One shaft carries a motor's cage core, its fan and an overhung vacuum pump rotor, at 2,800 rpm and 0.41 N m. Distances run from the inner face of the front bearing. Forward: 6201 bearing (12 mm bore) 0 to 10; dry seal lip for 12 mm at 14 to 16; a 1.5 mm shim, 12 mm outside, whose back lies at 19.5; then the rotor, bore 10 H6 up to 46.5, driven by a 3 × 3 × 16 key centred at 31 and clamped endwise from the front. Rearward: core, 15 mm bore, 27 to 89; second 6201, 102 to 112; fan with a D-shaped 10 mm bore, flat 4 mm off the axis, 129 to 149, then an 8 mm DIN 6799 clip. Gas pushes sideways with 112 N at 36 forward, where the shaft may give 0.03 mm. 3,000 a year.

Stiffness and true seats decide this part. It is C45, turned from bar and ground in one setting, so that all seats share one axis. Plain C45, at about 200 HB, is too soft for the dry seal lip, which would wear a groove in it and leak. The band from 13 to 17 mm forward is therefore induction-hardened to 55 HRC, which covers the lip with 1 mm to spare on each side. It is hardened before grinding, so that the wheel takes out any warp.

The thickest step is a 16 mm collar behind the core, and the diameters fall from there to both ends. Core and bearings each slide on from their own end and stop on a shoulder. Short cones lead them in. The core seat is 15.02 mm for a shrink fit, the bearing seats 12.01 mm.

A relief groove of 9.6 mm root lets the wheel grind right up to the rotor shoulder. It is the weakest place under the pump load: 112 N × 16.5 mm / 87 mm³ = 21 MPa, low for this steel, and the shaft gives less than 0.02 mm at the load. The front end stops 0.5 mm short of the rotor's clamping face, so its M4 screw pulls on the rotor and not on the shaft. The 60° centre is 5.5 mm wide and survives the tapping. Grinding between centres needs one at each end, so the fan end has a 60° centre too, 4 mm wide, which leaves 2 mm to the flat. A 2 mm drilling, 4.5 mm deep, clears the point of the grinder's centre. A milled flat drives the fan.

CAD program (FreeCAD, mm):

```python
"""Shaft. z runs to the rear, and z = 0 lies 2 mm behind the inner face of the front bearing."""

import math
import FreeCAD as App
import Part
from FreeCAD import Vector

PITCH = {4: 0.7}
FRAME_L = 98
FRONT_DEPTH = 15
BEARING_ID = 12
BEARING_W = 10
BEARING_AT = 2
WAVE_GAP = 1.5
FRONT_SEAT = BEARING_AT + BEARING_W
REAR_SEAT = FRONT_SEAT + WAVE_GAP
FAN_X = 127
FAN_HUB = 20
CORE_X = 25
CORE_L = 62
HEAD_L = 30
PLATE_L = 8
HEAD_X = -FRONT_DEPTH - PLATE_L - HEAD_L / 2
REAR_GAP = 0.03
SHIM_T = 1.5
SHIM_X = HEAD_X + HEAD_L / 2 - REAR_GAP
SHAFT_FROM, SHOULDER, SHAFT_TO, END_D, CORE_SEAT, COLLAR_D = -48, SHIM_X + SHIM_T, 151, 10, 15, 16
KEY_X = -33
KEY_W = 3
KEY_L = 16
KEY_SINK = 1.8
FLAT = 4
SHAFT_LEAD = 0.5
CLIP_D, CLIP_T, CLIP_X, END_THREAD = 8, 1, FAN_X + FAN_HUB, 9.5
CENTRE_D, CENTRE_ANGLE = 5.5, 60  # the front centre that the shaft is ground on, wider than the thread behind it
CENTRE_DEPTH = CENTRE_D / 2 / math.tan(math.radians(CENTRE_ANGLE / 2))
FAN_CENTRE_D, FAN_PILOT_D, FAN_PILOT_L = 4, 2, 4.5  # the centre in the fan end, and the drilling that clears the grinder's point
FAN_CENTRE_DEPTH = FAN_CENTRE_D / 2 / math.tan(math.radians(CENTRE_ANGLE / 2))
GROOVE_W = CLIP_T + 0.05
SHAFT_GROOVES = [(END_D - 0.4, SHOULDER - GROOVE_W), (CLIP_D, CLIP_X)]  # grinding relief and groove of the fan clip: root, start
# Under the seal lip, from z = -19 to -15, the shaft is induction-hardened to 55 HRC before grinding.
SHAFT_STEPS = [(END_D - 0.01, SHAFT_FROM, SHOULDER), (BEARING_ID - 0.5, SHOULDER), (BEARING_ID - 0.05, SHOULDER + 1, -FRONT_SEAT - 1),
               (BEARING_ID + 0.01, -FRONT_SEAT, -BEARING_AT), (CORE_SEAT - 0.2, -BEARING_AT, CORE_X - 2), (CORE_SEAT + 0.02, CORE_X, CORE_X + CORE_L),
               (COLLAR_D, CORE_X + CORE_L, FRAME_L + BEARING_AT), (BEARING_ID + 0.01, FRAME_L + BEARING_AT, FRAME_L + FRONT_SEAT),
               (BEARING_ID - 0.2, FRAME_L + REAR_SEAT, FAN_X), (END_D - 0.03, FAN_X, SHAFT_TO)]


def profile(points):
    """A closed face through the points, in the XZ plane."""
    corners = [Vector(x, 0, z) for x, z in points]
    return Part.Face(Part.makePolygon(corners + corners[:1]))


def rim(part, d, z):
    """The circular edges of diameter d at height z."""
    return [e for e in part.Edges if isinstance(e.Curve, Part.Circle)
            and abs(2 * e.Curve.Radius - d) < 0.005 and abs(e.Curve.Center.z - z) < 0.005]


def tapped(part, d, depth, base):
    """A blind thread, drilled three pitches deeper."""
    part = part.cut(Part.makeCylinder(d / 2, depth, base))
    return part.cut(Part.makeCylinder((d - PITCH[d]) / 2, depth + 3 * PITCH[d], base))


def ring(inner, outer, length, base):
    return Part.makeCylinder(outer / 2, length, base).cut(Part.makeCylinder(inner / 2, length, base))


def keyseat():
    """DIN 6885 keyseat"""
    x = END_D / 2 - KEY_SINK
    r = KEY_W / 2
    low, high = KEY_X - KEY_L / 2 + r, KEY_X + KEY_L / 2 - r
    a, b = Vector(x, -r, low), Vector(x, -r, high)
    c, d = Vector(x, r, high), Vector(x, r, low)
    outline = Part.Wire([
        Part.LineSegment(a, b).toShape(),
        Part.Arc(b, Vector(x, 0, high + r), c).toShape(),
        Part.LineSegment(c, d).toShape(),
        Part.Arc(d, Vector(x, 0, low - r), a).toShape(),
    ])
    return Part.Face(outline).extrude(Vector(KEY_W, 0, 0))


part = profile([(0, SHAFT_FROM), *[(d / 2, z) for d, *ends in SHAFT_STEPS for z in ends], (0, SHAFT_TO)])
part = part.revolve(Vector(0, 0, 0), Vector(0, 0, 1), 360)
part = part.makeChamfer(SHAFT_LEAD, rim(part, SHAFT_STEPS[0][0], SHAFT_FROM) + rim(part, SHAFT_STEPS[-1][0], SHAFT_TO))
for root, start in SHAFT_GROOVES:
    part = part.cut(ring(root, COLLAR_D, GROOVE_W, Vector(0, 0, start))).removeSplitter()

# screw of the pump rotor
end = Vector(0, 0, SHAFT_FROM)
part = tapped(part, 4, END_THREAD, end)
part = part.cut(Part.makeCone(CENTRE_D / 2, 0, CENTRE_DEPTH, end))

part = part.cut(keyseat())

# the flat that drives the fan
part = part.cut(Part.makeBox(END_D, END_D, SHAFT_TO - FAN_X, Vector(FLAT, -END_D / 2, FAN_X)))

# centre in the fan end
fan_end, inward = Vector(0, 0, SHAFT_TO), Vector(0, 0, -1)
part = part.cut(Part.makeCylinder(FAN_PILOT_D / 2, FAN_PILOT_L, fan_end, inward))
part = part.cut(Part.makeCone(FAN_CENTRE_D / 2, 0, FAN_CENTRE_DEPTH, fan_end, inward))

result = part.removeSplitter()
Part.show(result)
```
